This part carries a servo motor on a robot arm and holds its front bearing. Datum: the arm's pad, on the shaft axis, with z toward the motor.

- Arm: 100 mm square pad, 95 H7 register 4 deep, four M8 bolts at 45° on a 115 circle, heads 13 across on the motor side.
- Shaft seal: 28 × 45 × 5, front face at z = -3.
- Bearing: 62 outside, from z = 5 to 21. It takes up to 4.3 kN across and 196 N along.
- Bearing retainer: a 79.6 mm ring behind z = 21, with four M4 threads at 45° on a 72 circle.
- Motor frame: end face at z = 17, bore 86 H7 free for 6 mm, 100 across flats. Four M4 tie bolts on a 96.5 circle, at 32° and every 90°, reach forward to z = 9.

The joints must keep out grease and water jets (IP65). It runs near 100 °C. We need 3,000 a year.

The seal, bearing, register and frame must share one axis, so they belong in one piece. At 3,000 a year a gravity die casting in A356 saves most of the cutting, and turning from both sides gives the fits.

The plate is 9 mm thick. Behind it a neck with relieved corners runs to the frame's face and leaves room for the M8 heads. The bearing rests on a shoulder open to 54 mm. The face behind it stops 0.2 mm short of the bearing's end, so the retainer clamps the bearing and not the casting.

The retainer's screws enter from the front. Their 7.5 mm counterbores go down to z = 6, which sinks heads and sealing washers below the register. A 5 mm spigot centres the frame and carries a 2 mm groove for a 1.5 mm O-ring. The tie bolts find 8 mm of thread, twice their diameter, because aluminium threads need the length.

CAD program (CadQuery, mm):

```python
"""Front flange."""

import math
import cadquery as cq

SIDE = 100
HALF = SIDE / 2
LOBE, RELIEF_R = 31, 14  # each corner is relieved for the mounting bolts
LOBE_TOP = 45
CAST_STOCK, CAST_DRAFT = 1, 1.5
PITCH = {3: 0.5, 4: 0.7}
CLEAR = {3: 3.4, 4: 4.5}
BREAK = 0.5  # lead-in of seats and spigots
FLANGE_T, FLANGE_CORNERS, NECK_FLAT = 9, 133, 28
PILOT_D, PILOT_H = 95, 3
MOUNT_CIRCLE, MOUNT_HOLE = 115, 9
SEAL_D = 45
SEAL_W = 5
SEAL_STOP_D = 42
FRONT_BEARING, FRONT_BEARING_AT = (30, 62, 16), 5  # 6206
RING_SHOULDER_D, CLAMP_GAP = 54, 0.2  # the gap outlasts the 0.12 that a bearing may be narrow
RETAINER_CIRCLE = 72
RETAINER_SCREW_AT = 6
COUNTERBORE_D = 7.5
FRAME_AT = 17
BORE_D = 86
SPIGOT_D, SPIGOT_L, SPIGOT_BORE = BORE_D - 0.04, 5, 80.4
GROOVE_D = 83.6
GROOVE_W = 2
TIE_CIRCLE = 96.5
TIE_ANGLE = 32
TIE_THREAD = 9.5


def polar(r, angle):
    return r * math.cos(math.radians(angle)), r * math.sin(math.radians(angle))


def on_circle(d, angles=(45, 135, 225, 315)):
    return [polar(d / 2, a) for a in angles]


def lean(length, degrees=CAST_DRAFT):
    return length * math.tan(math.radians(degrees))


def broken(points):
    """Corners (diameter, z) of a turned outline; a third number is that corner's chamfer."""
    out = []
    for k, (d, z, *size) in enumerate(points):
        for other in (points[k - 1], points[(k + 1) % len(points)]) if size else ():
            share = size[0] / math.hypot((other[0] - d) / 2, other[1] - z)
            out.append((d + (other[0] - d) * share, z + (other[1] - z) * share))
        out += [] if size else [(d, z)]
    return out


def turned(points):
    section = cq.Workplane("XZ").polyline([(d / 2, z) for d, z in broken(points)]).close()
    return section.revolve(360, (0, 0, 0), (0, 1, 0))


def tapped(d, depth):
    """A blind tapped hole, going down from z = 0."""
    core, drilled = d - PITCH[d], depth + 1.6 * PITCH[d]
    return turned([(0, 0), (d, 0), (d, -depth), (core, -depth), (core, -drilled), (0, -drilled - lean(core / 2, 20))])


def four_sided(z, side, middle):
    """A closed outline: the +x side's points, repeated each quarter turn, joined by arcs that cross the diagonals at radius middle."""
    first_x, first_y = side[0]
    quarter = [*side[1:], polar(middle, 45), (-first_y, first_x)]
    outline = cq.Workplane("XY", origin=(0, 0, z)).moveTo(first_x, first_y)
    for c, s in ((1, 0), (0, 1), (-1, 0), (0, -1)):
        *line, mid, end = [(x * c - y * s, x * s + y * c) for x, y in quarter]
        for point in line:
            outline = outline.lineTo(*point)
        outline = outline.threePointArc(mid, end)
    return outline.close().val()


def housing_outline(z, flat, inset=0):
    """The section of the neck: four flats and four relieved corners."""
    side, lobe, tip = HALF - inset, LOBE - inset, LOBE_TOP - inset
    return four_sided(z, [(tip, -lobe), (side, -flat), (side, flat), (tip, lobe)], tip * math.sqrt(2) - RELIEF_R)


TIE_SPOTS = on_circle(TIE_CIRCLE, range(TIE_ANGLE, 360, 90))
FRONT_BEARING_END = FRONT_BEARING_AT + FRONT_BEARING[2]
SEAL_END = SEAL_W - PILOT_H
FLANGE_END = FRAME_AT + SPIGOT_L
FLANGE_PILOT = [(PILOT_D, -PILOT_H, BREAK), (PILOT_D, 0), (FLANGE_CORNERS + 4, 0)]
FLANGE_SEAL_SEAT = [(SEAL_STOP_D - 6, SEAL_END), (SEAL_D, SEAL_END), (SEAL_D, -PILOT_H, BREAK)]
FLANGE_BEARING_SEAT = [(SPIGOT_BORE, FLANGE_END + 2), (SPIGOT_BORE, FRONT_BEARING_END - CLAMP_GAP), (FRONT_BEARING[1], FRONT_BEARING_END - CLAMP_GAP, BREAK),
                       (FRONT_BEARING[1], FRONT_BEARING_AT), (RING_SHOULDER_D, FRONT_BEARING_AT), (RING_SHOULDER_D, FRONT_BEARING_AT - 1),
                       (SEAL_STOP_D, FRONT_BEARING_AT - 1), (SEAL_STOP_D, SEAL_END - 1)]


def spigot_cut(face):
    """Leaves the turned spigot that stands on the neck's face and enters the frame."""
    end, beyond = face + SPIGOT_L, face + SPIGOT_L + 2
    groove = [face + (SPIGOT_L + s * GROOVE_W) / 2 for s in (1, -1)]
    return turned([(SPIGOT_BORE - 4, end), (SPIGOT_D, end, BREAK), (SPIGOT_D, groove[0]), (GROOVE_D, groove[0]), (GROOVE_D, groove[1]), (SPIGOT_D, groove[1]),
                   (SPIGOT_D, face), (SIDE + 24, face), (SIDE + 24, beyond), (SPIGOT_BORE - 4, beyond)])


def flange_outline(z, inset):
    side, corner = HALF - inset, FLANGE_CORNERS / 2 - inset
    flat = math.sqrt(corner**2 - side**2)
    return four_sided(z, [(side, -flat), (side, flat)], corner)


def flange_core():
    """The room that the rear half of the die leaves in the flange."""
    s = CAST_STOCK
    return turned([(0, -PILOT_H - s), (SEAL_STOP_D - 2.8 * s, -PILOT_H - s), (SEAL_STOP_D - 2 * s, FRONT_BEARING_AT + s), (FRONT_BEARING[1] - 3.2 * s, FRONT_BEARING_AT + s, 1),
                   (FRONT_BEARING[1] - 2 * s, FLANGE_END + s), (0, FLANGE_END + s)])


def flange_casting():
    s, plate, neck = CAST_STOCK, lean(FLANGE_T + CAST_STOCK), lean(FRAME_AT + 2 * CAST_STOCK)
    base = cq.Solid.makeLoft([flange_outline(-s, 0), flange_outline(FLANGE_T, plate)], True)
    housing = cq.Solid.makeLoft([housing_outline(FLANGE_T, NECK_FLAT, plate), housing_outline(FRAME_AT + s, NECK_FLAT, neck)], True)
    hub = turned([(0, -PILOT_H - s), (PILOT_D + 2 * s, -PILOT_H - s), (PILOT_D + 2.3 * s, -s), (BORE_D + 2.4 * s, -s),
                  (BORE_D + 2.4 * s, FRAME_AT + s), (BORE_D + 2 * s, FLANGE_END + s), (0, FLANGE_END + s)])
    return cq.Workplane(obj=base).union(cq.Workplane(obj=housing)).union(hub).cut(flange_core())


ahead = -PILOT_H - 2
flange = (
    flange_casting()
    .cut(turned([(0, ahead), (0, SEAL_END), *FLANGE_SEAL_SEAT, *FLANGE_PILOT, (FLANGE_PILOT[-1][0], ahead)]))
    .cut(turned([*FLANGE_BEARING_SEAT, (0, SEAL_END - 1), (0, FLANGE_END + 2)]))
    .cut(spigot_cut(FRAME_AT))
)
flange = (
    flange.copyWorkplane(cq.Workplane("XY", origin=(0, 0, FLANGE_END)))
    .pushPoints(on_circle(MOUNT_CIRCLE))
    .hole(MOUNT_HOLE)
)
flange = (
    flange.copyWorkplane(cq.Workplane(cq.Plane(origin=(0, 0, -PILOT_H), xDir=(1, 0, 0), normal=(0, 0, -1))))
    .pushPoints(on_circle(RETAINER_CIRCLE))
    .cboreHole(CLEAR[4], COUNTERBORE_D, RETAINER_SCREW_AT + PILOT_H)
)
for x, y in TIE_SPOTS:
    flange = flange.cut(tapped(4, TIE_THREAD).translate((x, y, FRAME_AT)))

result = flange
```
